Lower half of a drone's slide-in battery pack. Datum: bay floor, centre line, at the mating face of the fixed plug; y toward the open tail, z up, mm.

- Bay: 37.8 wide at the floor and 38.1 at z 12.5, 13.8 high, mouth at y 88. Finger and thumb must reach the pack there.
- Plug: 12 wide, z 4.8 to 9.8. The pack's matching socket is 6.9 long.
- Bay floor: a window 14.4 wide, y 78.6 to 83.3, can hold the pack. The lip behind it is 1.9 thick.
- Ground: z -7.2.
- Inside: pouch cell 34 x 56.5 x 10, held by double-sided tape; charger board 32 x 17 x 1 with micro-USB facing the tail, fixed by two 1.4 screws 25.2 apart.
- Lid: meets the case at z 12.5. Its four 1.4 screws stand at (±13, 5.7) and (±14.6, 74.3), seats at z 11.1.

In a crash the pack pulls with 25 N toward the tail. Build rate: 100,000 a year.

The pack has to resist 25 N and yet come out by hand, so it carries its own latch, moulded in one with the ABS case.

A finger of the floor, 14 mm wide and 1.6 mm thick, is free for 25 mm. Its barb drops 1.35 mm behind the window's edge. Over 13.6 mm of width, 25 N gives 1.4 MPa there. A ribbed pad outside the tail lifts the finger. With a rigid root this would take about 8 N; the 1 mm floor gives a little, so I expect 5 to 8 N.

The case is 96 mm long and stands 8 mm out of the bay for gripping. It is 37.4 mm wide at the rim and tapers downward as the bay does, which leaves 0.35 mm of play on each side, and a 0.7 mm chamfer below leads it in.

Walls are 1 mm thick. The room is about 35 mm wide and 11.4 mm high, so the cell can swell a little. Tape holds the cell to the floor, with a rib behind it as a stop. Ribs keep the socket in place, and bosses carry charger and lid.

The part in FreeCAD (millimetres):

```python
"""Battery case. Here z = 0 is the ground and the plug's mating face is at y = -24: y is the brief's less 24, z the brief's plus 7.2."""

import math
import FreeCAD as App
import Part
from FreeCAD import Vector

WALL = 1.2  # body shells
THIN = 1.0  # walls of case and lid
DRAFT = 0.7  # degrees, on ribs, bosses and pins
SLOPE = math.tan(math.radians(DRAFT))
SMALL_PILOT = 1.1
SMALL_BOSS = 3.1
BELLY = 6
TAIL = 64
FLOOR = BELLY + WALL
PACK_HALF, PACK_FRONT, PACK_BOTTOM, PACK_RIM, PACK_TOP = 18.7, -24, FLOOR + 0.05, 19.7, 20.7
PACK_FLOOR, PACK_END, PACK_LEAD_IN = PACK_BOTTOM + THIN, TAIL + 8, 0.7  # its end stands out of the tail, for finger and thumb
CELL_L = 56.5
CELL_Y = 14
LATCH_ROOT = 44.5
LATCH_BARB = 59
LATCH_TIP = 69.5
LATCH_HALF = 7
LATCH_T = 1.6
BARB_L, BARB_DEPTH, PAD_L, PAD_BOTTOM = 3.6, 1.4, 4.9, 4
LID_SCREWS, LID_SEAT = [(13, -18.3), (14.6, 50.3)], PACK_TOP - 1.4
PLUG_HALF = 6
PLUG_Z = 12
PLUG_H = 5
CHARGER_L = 17
CHARGER_Y = PACK_END - 9.8
CHARGER_Z = 13.4
CHARGER_SCREW = (12.6, CHARGER_Y + 3.3)


def both_sides(half):
    """A whole outline from its +x half."""
    return [*half, *((-x, y, r) for x, y, r in reversed(half))]


def pairs(*spots):
    """Each spot and its mirror image across the centre line."""
    return [(side * x, y) for x, y in spots for side in (1, -1)]


def oblong(x0, x1, y0, y1, r=0):
    (x0, x1), (y0, y1) = sorted((x0, x1)), sorted((y0, y1))
    return [(x0, y0, r), (x1, y0, r), (x1, y1, r), (x0, y1, r)]


def outline(corners, z, inset=0):
    """The closed line through corners (x, y, radius), anticlockwise, at height z and moved inward by inset."""
    points, ends, edges = [Vector(x, y, z) for x, y, _ in corners], [], []
    for k, point in enumerate(points):
        a = (point - points[k - 1]).normalize()
        b = (points[(k + 1) % len(points)] - point).normalize()
        turn = math.atan2(a.cross(b).z, a.dot(b))
        inward = Vector(0, 0, 1).cross(a + b).normalize()
        corner = point + inward * (inset / math.cos(turn / 2))
        radius = corners[k][2] and max(corners[k][2] - math.copysign(1, turn) * inset, 0.3)
        run = radius * abs(math.tan(turn / 2))
        middle = corner + inward * math.copysign(radius / math.cos(turn / 2) - radius, turn)
        ends.append((corner - a * run, middle, corner + b * run))
    for k, (start, middle, end) in enumerate(ends):
        if corners[k][2]:
            edges.append(Part.Arc(start, middle, end).toShape())
        edges.append(Part.LineSegment(end, ends[(k + 1) % len(ends)][0]).toShape())
    return Part.Wire(edges)


def stack(corners, *levels):
    """A loft of one outline through levels (z, inset): draft and chamfers in one feature."""
    return Part.makeLoft([outline(corners, z, inset) for z, inset in levels], True, True)


def rib(corners, root, tip):
    """A drafted rib or pocket that has its outline at the tip and grows toward the root."""
    return stack(corners, (root, -SLOPE * abs(tip - root)), (tip, 0))


def pin(x, y, d, root, tip):
    """A drafted boss, d across at its tip."""
    length = tip - root
    return Part.makeCone(d / 2 + SLOPE * length, d / 2, length, Vector(x, y, root))


def pilot(x, y, d, mouth, end):
    """A screw's pilot hole, with its lead-in."""
    hole = Part.makeCylinder(d / 2, mouth - end, Vector(x, y, end))
    return hole.fuse(Part.makeCone(d / 2, d / 2 + 0.15, 0.3, Vector(x, y, mouth - 0.3)))


def slab(x0, x1, y0, y1, z0, z1):
    return Part.makeBox(x1 - x0, y1 - y0, z1 - z0, Vector(x0, y0, z0))


def bulkhead_notch(y0, y1, top):
    """The seat of a battery connector in a cross wall."""
    return stack(oblong(-PLUG_HALF - 0.15, PLUG_HALF + 0.15, y0, y1), (PLUG_Z, 0), (top, -SLOPE * (top - PLUG_Z)))


def pack_notches():
    """Openings for the blade socket in front and the micro-USB B socket behind."""
    return [bulkhead_notch(PACK_FRONT - 1, PACK_FRONT + 2, PACK_RIM + 1), rib(oblong(-4.4, 4.4, PACK_END - 2, PACK_END + 1), PACK_RIM + 1, CHARGER_Z + 0.4)]


def across(points, half):
    """A profile (y, z), drawn out to both sides of the centre line."""
    profile = Part.makePolygon([Vector(-half, y, z) for y, z in [*points, points[0]]])
    return Part.Face(profile).extrude(Vector(2 * half, 0, 0))


def pack_plan():
    return both_sides([(PACK_HALF, PACK_FRONT, 1.6), (PACK_HALF, PACK_END, 4.5)])


def pack_form(wall=0):
    """The case, its lower edge chamfered as a lead-in, or the room in it behind a wall."""
    levels = [(PACK_BOTTOM + wall, wall)] if wall else [(PACK_BOTTOM, PACK_LEAD_IN), (PACK_BOTTOM + PACK_LEAD_IN, 0)]
    return stack(pack_plan(), *((z, inset + SLOPE * (PACK_RIM - z)) for z, inset in [*levels, (PACK_RIM + wall, wall)]))


def pad_hollow():
    """Cores out the latch's thumb pad from inside."""
    return rib(oblong(1.3 - LATCH_HALF, LATCH_HALF - 1.3, LATCH_TIP - PAD_L + 1.2, LATCH_TIP - 1.3), PACK_FLOOR + 1, PAD_BOTTOM + WALL)


def make_battery_case():
    case = pack_form().cut(pack_form(THIN))
    # Latch: a finger of the floor with its barb, and a ribbed thumb pad behind the tail that hooks a nail; 5 to 8 N free it
    barb, pad = PACK_BOTTOM - BARB_DEPTH, LATCH_TIP - PAD_L
    case = case.cut(slab(-LATCH_HALF - 1, LATCH_HALF + 1, LATCH_ROOT, LATCH_TIP + 1, PACK_BOTTOM - 1, PACK_FLOOR + 1))
    case = case.fuse(slab(-LATCH_HALF, LATCH_HALF, LATCH_ROOT - 1.5, LATCH_TIP, PACK_BOTTOM, PACK_BOTTOM + LATCH_T))
    case = case.fuse(across([(LATCH_BARB - BARB_L, PACK_BOTTOM), (LATCH_BARB - 0.5, barb), (LATCH_BARB, barb), (LATCH_BARB, PACK_BOTTOM)], LATCH_HALF - 0.2))
    case = case.fuse(rib(oblong(0.2 - LATCH_HALF, LATCH_HALF - 0.2, pad, LATCH_TIP - 0.1, 0.5), PACK_BOTTOM, PAD_BOTTOM))
    for y in (pad + 0.6, pad + 2.4, pad + 4.2):
        case = case.fuse(stack(oblong(0.8 - LATCH_HALF, LATCH_HALF - 0.8, y - 0.5, y + 0.5), (PAD_BOTTOM - 0.4, 0.2), (PAD_BOTTOM, 0)))
    case = case.cut(pad_hollow())
    # Wall behind the cell, connector seat, and bosses for the charger and the lid
    cell_end = CELL_Y + CELL_L / 2
    case = case.fuse(rib(oblong(-14, 14, cell_end + 0.7, cell_end + 1.6), PACK_FLOOR - 0.1, PACK_RIM - 3))
    for notch in pack_notches():
        case = case.cut(notch)
    for side in (1, -1):
        case = case.fuse(rib(oblong(side * 4.6, side * 5.6, PACK_FRONT + 0.7, PACK_FRONT + 7.5), PACK_FLOOR - 0.1, PLUG_Z))
        case = case.fuse(rib(oblong(side * 4.5, side * 7.5, PACK_FRONT + 7.15, PACK_FRONT + 8.1), PACK_FLOOR - 0.1, PLUG_Z + PLUG_H))
    for x, y in pairs(CHARGER_SCREW):
        case = case.fuse(pin(x, y, SMALL_BOSS, PACK_FLOOR - 0.1, CHARGER_Z))
        case = case.cut(pilot(x, y, SMALL_PILOT, CHARGER_Z, PACK_FLOOR + 0.2))
        case = case.fuse(pin(x, CHARGER_Y - CHARGER_L / 2 + 1.5, 1.6, PACK_FLOOR - 0.1, CHARGER_Z))
    for x, y in pairs(*LID_SCREWS):
        case = case.fuse(pin(x, y, SMALL_BOSS, PACK_FLOOR - 0.1, LID_SEAT - THIN))
        case = case.cut(pilot(x, y, SMALL_PILOT, LID_SEAT - THIN, LID_SEAT - 6.5))
    return case.removeSplitter()


result = make_battery_case()
Part.show(result)
```
